- Inner half of a slip clutch that guards a joint's reducer. It must turn with the input shaft, while the belt pulley slips on it at 1.7 N m.
- Datum: outer end of the shaft's bearing; heights outward, in mm.
- Shaft: 12.01 at the datum, where the bearing's seat ends, tapering to 12 g6 at 1.0; g6 up to 7.7, then a smaller thread. A flat, 4 from the axis, starts at 3.
- Bearing: only its inner ring, up to 14.9 diameter, may be touched. The fixed cap round it rises to 1.0.
- Pulley: web from 4 to 7, bore 20 H7, counterbored 31 on both sides.
- Friction washers, 20 × 30 × 1, lie on both sides of the web. A pressure plate covers the outer one at 8.
- A disc spring, 20 × 10.2 × 0.5, presses the stack with 225 N; the hub passes this to the bearing. A nut on the shaft's thread squeezes the spring by 0.35 mm, and can be reset.
- Dry, enclosed. 40 a year.

This small part needs a true bore, journal and friction face, so all three are turned in one chucking, from 42CrMo4.

Its foot is 14.6 mm across and bears on the bearing's inner ring alone. A plain 12.00 mm bore would catch on the shaft's taper and stop the foot about 0.3 mm short, so the bore is opened to 12.4 mm over the first 1 mm from the foot. The 30 mm flange starts at 1.5, clear of the cap by 0.5 mm, and ends at 3.0, where the first washer lies. It runs inside the pulley's counterbore with 0.5 mm around it.

The pulley turns on a 19.96 mm journal. This ends at 7.7, 0.3 mm below the pressure plate, so the washers can wear by that much before the plate bottoms and the clutch loses its grip. This holds only if the nut is reset to 1.7 N m as they wear: left alone, 0.3 mm of wear lets the spring fall from 225 N to about 50 N, and the clutch then slips at 0.4 N m.

An M3 set screw locks the hub to the shaft's flat. The wall is 4 mm thick, and a 5 mm screw reaches from the flat to 9 mm radius. It stays below the journal's surface, so the pulley can slip over it.

The part in build123d (millimetres):

```python
"""Clutch hub. Z runs outward along the shaft; the brief's datum, the bearing's outer end, is at Z = 28."""

from itertools import chain
from build123d import *

NOSE_BEARING = (12, 21, 5)  # 6801
BRAKE_Z = 23
SHAFT_D = 12
CLUTCH_D, CLUTCH_BORE, CLUTCH_T, CLUTCH_WEB = 30, 20, 1.5, (32, 35)  # slip clutch on the input pulley's web
FACING_T, CLUTCH_TOP, CLUTCH_SCREW_Z = 1, 35.7, 33.3  # its friction washers, the end of its hub and the hub's set screw
ALONG_X = Plane.YZ


def outline(*corners):
    """A polygon; a third number rounds that corner."""
    with BuildSketch(mode=Mode.PRIVATE) as sketch:
        points = [c[:2] for c in corners]
        area = sum(a[0] * b[1] - a[1] * b[0] for a, b in zip(points, points[1:] + points[:1]))
        Polygon(*(points if area > 0 else points[::-1]), align=None)
        for x, y, radius in (c for c in corners if len(c) > 2 and c[2]):
            fillet(sketch.vertices().sort_by_distance((x, y, 0))[0], radius)
    return sketch.sketch


def posts(points, d, z0, z1, plane=Plane.XY, mode=Mode.ADD):
    with Locations(*[plane.location * Pos(x, y, (z0 + z1) / 2) for x, y in points]):
        Cylinder(d / 2, abs(z1 - z0), mode=mode)


def holes(points, d, z0, z1, plane=Plane.XY):
    posts(points, d, z0, z1, plane, Mode.SUBTRACT)


def turned(profile, mode=Mode.ADD):
    """Revolves (radius, z) corners about Z."""
    revolve(Plane.XZ * outline(*profile), Axis.Z, mode=mode)


def clutch_hub_profile():
    """Its boss bears on the nose bearing's inner ring; the pulley turns on its journal when the clutch slips."""
    bore, boss, journal, r = SHAFT_D / 2, SHAFT_D / 2 + 1.3, CLUTCH_BORE / 2 - 0.02, CLUTCH_D / 2
    foot, face = BRAKE_Z + NOSE_BEARING[2], CLUTCH_WEB[0] - FACING_T
    relief, relief_end = bore + 0.2, foot + 1  # clears the shaft's taper next to the bearing
    return {"journal": [(journal - 0.3, CLUTCH_TOP), (journal, CLUTCH_TOP - 0.3), (journal, face), (r, face)],
            "boss": [(r, face - CLUTCH_T), (boss, face - CLUTCH_T), (boss, foot)],
            "bore": [(relief, foot), (relief, relief_end), (bore, relief_end), (bore, CLUTCH_TOP - 0.3), (bore + 0.3, CLUTCH_TOP)]}


with BuildPart() as p:
    turned(chain(*clutch_hub_profile().values()))
    holes([(0, CLUTCH_SCREW_Z)], 3, 0, CLUTCH_BORE / 2, ALONG_X)

result = p.part
```
